For the drone's outrunner motor, design the shaft that carries the rotating bell. All heights are from the motor's mounting face.

Two bearings, 17 mm bore and 10 mm wide, sit at 6 to 16 mm and 52 to 62 mm. Between them a sleeve of 17.2 mm bore spaces their inner rings, and carries the clamping force from one to the other. The bell's hub has a 17 mm bore from 62 mm up, and ends in a recess 23.5 mm across and 2.5 mm deep in its top face at 84 mm. The propeller lies on that face, so nothing may stand above it. Below the lower bearing comes a retaining disc with an M8 screw, which must clamp the bearing's inner ring and not the shaft.

Thrust is up to 400 N and pulls the bell away from the base; in the motors that hang upside down it presses the bell onto the upper bearing instead. Torque goes from bell to propeller directly and does not load this part. Half the motors hang upside down in the rain. 480 a year.

With no torque to carry, the shaft only has to keep the bell in line and hold it against 400 N. Strength is not the problem, so I take 303 stainless: it turns freely and needs no coating in the wet.

A 23 mm head fills the recess in the bell, flush with its top, and takes the thrust. Below it the bell's seat is ground to 17.045 mm for a press fit. The bearing seat under that is 17 mm, so it passes through the bell's bore unharmed during pressing.

The foot ends at 6.5 mm, half a millimetre inside the bearing, so the disc pulls on the inner ring. It is tapped M8, 18 mm deep.

From the head a 12.5 mm hole goes 52 mm deep to save weight eight times over. The ring that is left, 104 mm², sees about 4 MPa from the thrust, on top of the screw's preload, and 7.5 mm of solid metal remains above the thread.

CAD program (build123d, mm):

```python
"""Motor shaft."""

from build123d import *

MOTOR_H = 84
NECK_H = 62
BEARING = (17, 35, 10)
BEARING_Z = (6, 52)
SHAFT_HEAD = (23, 2.5)
SHAFT_BORE = (12.5, 52)
SHAFT_GRIP = 0.045


def outline(points, plane=Plane.XY):
    """A closed outline; a third number rounds that corner."""
    with BuildSketch(plane) as sketch:
        Polygon(*[p[:2] for p in points], align=None)
        for p in points:
            if len(p) > 2:
                fillet(sketch.vertices().sort_by_distance((p[0], p[1], 0))[0], p[2])
    return sketch.sketch


def spun(points):
    """A half section (radius, z) for a revolve about Z."""
    return outline(points, Plane.XZ)


def facing(point, way):
    """The place of a screw, nut or hole whose +Z points that way."""
    return Location(Plane(origin=point, z_dir=way))


DOWN = (0, 0, -1)
SHAFT_END, SHAFT_TAP = BEARING_Z[0] + 0.5, 18


def shaft_section():
    """The bell's seat is the larger, so that the bearings' seat passes through it unharmed."""
    r, seat, head, under = BEARING[0] / 2, (BEARING[0] + SHAFT_GRIP) / 2, SHAFT_HEAD[0] / 2, MOTOR_H - SHAFT_HEAD[1]
    return [(0, SHAFT_END), (r - 0.6, SHAFT_END), (r, SHAFT_END + 0.6), (r, NECK_H), (seat, NECK_H + 1), (seat, under), (head, under), (head, MOTOR_H - 0.4), (head - 0.4, MOTOR_H), (0, MOTOR_H)]


with BuildPart() as shaft:
    revolve(spun(shaft_section()), Axis.Z)
    with Locations((0, 0, MOTOR_H)):
        Hole(SHAFT_BORE[0] / 2, SHAFT_BORE[1])
    with Locations(facing((0, 0, SHAFT_END), DOWN)):
        Hole(4, SHAFT_TAP)

result = shaft.part
```
